This is the bar that the user pulls on a hand press. It passes through a plain 16.2 mm cross hole in a hub 40 mm in diameter, and must slide through from end to end so that either side can be the long one. A stud clamps it anywhere along its length.

Each end carries a cap, tapped M10 x 1.5 and 19 deep, with a flat inner face 19 mm across. When one cap touches the hub, the other's inner face must stand 260 mm from the hub's axis. The user leans on the far cap with up to 583 N, 275 mm from that axis. Hands are sweaty and oily. 3,000 a year, please.

Bending at the hub decides this part. The load acts 254 mm beyond the hub's surface, and 583 N x 254 mm over the 402 mm³ of a 16 mm rod gives 370 MPa. Mild steel would stay bent, so I use pre-treated 42CrMo4, with a yield of about 750 MPa.

Bright rod already has the diameter that slides in the hole, so only the ends are turned. The length between shoulders is 260 + 20 = 280 mm.

Each end has an M10 stud 16 long, including a relief 3 long and 7.7 in diameter, so the cap pulls up square against the shoulder. Even if a loose cap left that relief to carry the hand alone, it would see about 190 MPa. Chrome plating keeps sweat from rusting the rod and lets it slide. Both ends are alike, so the rod goes in either way round.

The model, in build123d:

```python
"""Lever."""

from build123d import *

LEVER_D = 16
LEVER_L = 280
STUD_D = 10
STUD_L = 16
STUD_CHAMFER = 1.2
STUD_NECK_D, STUD_NECK_L = 7.7, 3
ON_END = (Align.CENTER, Align.CENTER, Align.MIN)

with BuildPart() as lever:
    with Locations((0, 0, LEVER_L / 2 + STUD_NECK_L)):
        Cylinder(STUD_D / 2, STUD_L - STUD_NECK_L, align=ON_END)
    chamfer(lever.edges().sort_by(Axis.Z)[-1], STUD_CHAMFER)
    Cylinder(STUD_NECK_D / 2, LEVER_L / 2 + STUD_NECK_L, align=ON_END)
    Cylinder(LEVER_D / 2, LEVER_L / 2, align=ON_END)
    mirror(about=Plane.XY)

result = lever.part
```
